Each end of a pneumatic valve row is a cast block with four rooms, shut by a flat plate that is screwed down metal to metal. This gasket seals the plate.

- It lies in a groove 2.5 mm wide and 1.6 deep. The groove's middle lines, as y,z in mm from the block's front and sole:
- supply: 18,25 82,25 82,49 59,49 59,36 36,36 36,55 18,55
- exhaust: 18,55 36,55 36,36 59,36 59,49 82,49 82,28 107,28 107,91 18,91
- pilot exhaust: 13,3 107,3 107,14 82,14 82,25 13,25
- wiring: 107,3 161,3 161,87 157,91 107,91 107,28 82,28 82,14 107,14
- 8 mm squares round screws at 72,53 34,87 69,87 103,87 144,87
- The other block is a mirror image.
- Supply air is at 7 bar, 9 at proof; 5 to 50 °C.
- 20,000 a year are needed.

The rooms share walls, so separate rings would put two cords into one groove. I mould a single net instead, which also goes in as one piece. Nitrile rubber suits compressed air at 5 to 50 °C.

The cord is 2 mm high in a groove 1.6 deep. The plate squeezes it by 0.4 mm, or 20 %, and then meets metal, so the screws' torque does not set the squeeze.

Rubber changes shape but hardly shrinks, so the groove needs spare room. A cord 1.6 mm wide has a section of 3.2 mm² and fills 80 % of the groove's 4.0 mm². It starts with 0.45 mm free on each side and spreads into that.

The section is the same from both faces. Turned over, the net fits the mirror-image block, and one mould serves both. That mould parts at half the cord's height, which keeps flash off the two faces that seal.

The model, in CadQuery:

```python
"""Block gasket, laid flat: x and y here are the block's y and z, and z is the cord's height."""

import cadquery as cq

CORD = (1.6, 2)
ALLEY_Y = 82                                    # the wall at the front end of the wiring room's narrow arm
BLOCK_CELLS = [                                 # middle lines of the walls round supply, exhaust, pilot exhaust and wiring
    [(18, 25), (ALLEY_Y, 25), (ALLEY_Y, 49), (59, 49), (59, 36), (36, 36), (36, 55), (18, 55)],
    [(18, 55), (36, 55), (36, 36), (59, 36), (59, 49), (ALLEY_Y, 49), (ALLEY_Y, 28), (107, 28), (107, 91), (18, 91)],
    [(13, 3), (107, 3), (107, 14), (ALLEY_Y, 14), (ALLEY_Y, 25), (13, 25)],
    [(107, 3), (161, 3), (161, 87), (157, 91), (107, 91), (107, 28), (ALLEY_Y, 28), (ALLEY_Y, 14), (107, 14)]]
BOSS_SCREWS = [(72, 53), *[(y, 87) for y in (34, 69, 103, 144)]]
SCREW_LOOP = 8


def centred(u, v, w, h):
    """Corners of a rectangle about (u, v)."""
    return [(u - w / 2, v - h / 2), (u + w / 2, v - h / 2), (u + w / 2, v + h / 2), (u - w / 2, v + h / 2)]


def cord(outline, width, depth):
    """A closed strip along the edges of an outline."""
    middle = cq.Workplane("XY").polyline(outline).close()
    inside = cq.Workplane("XY").polyline(outline).close().offset2D(-width / 2).extrude(depth)
    return middle.offset2D(width / 2).extrude(depth).cut(inside)


SCREW_LOOPS = [centred(y, z, SCREW_LOOP, SCREW_LOOP) for y, z in BOSS_SCREWS]

result = cq.Workplane("XY")
for outline in BLOCK_CELLS + SCREW_LOOPS:
    strip = cord(outline, *CORD)
    result = result.union(strip) if result.solids().size() else strip
```
